We need 3,600 small spacers a year, twelve per soldering machine. Eight sit on M5 screws either side of belt idlers, and four beside the solder feeders' pinch rollers. Each bears on the inner ring of a ball bearing and must not touch the outer ring. The smaller bearing has an inner ring of 5 mm bore and 7.6 mm outside; its outer ring begins at 8 mm. The idler's rim stands 2 mm further out than the bearing's face on both sides, and must run clear of the wall and of the screw's head. Screw tension reaches 3 kN. Flux fume is present.

One ring serves all twelve places if it suits the smaller bearing. The outside is 7 mm, which keeps it on the 7.6 mm inner ring and 0.5 mm a side from the outer ring. The 5.1 mm bore slides over an M5 screw and keeps the ring nearly central.

The length is 3 mm. The idler's rim takes up 2 mm of that, so 1 mm of running gap remains at the wall and at the screw's head.

The ring's section is π/4 × (7² − 5.1²) = 18 mm², so 3 kN presses it with 166 MPa. Aluminium of the common soft grades would be close to yielding. I choose stainless steel 303, which turns freely from bar and needs no coating against flux. The parts are then tumbled to take off the burrs.

The part in OpenSCAD (millimetres):

```openscad
// Short spacer.

$fn = 96;

SPACER_D = 7;
SPACER_BORE = 5.1;
SHORT_SPACER = 3;
eps = 0.01;

module ring(d, bore, length) {
    difference() {
        cylinder(d = d, h = length);
        translate([0, 0, -eps])
            cylinder(d = bore, h = length + 2 * eps);
    }
}

ring(SPACER_D, SPACER_BORE, SHORT_SPACER);
```
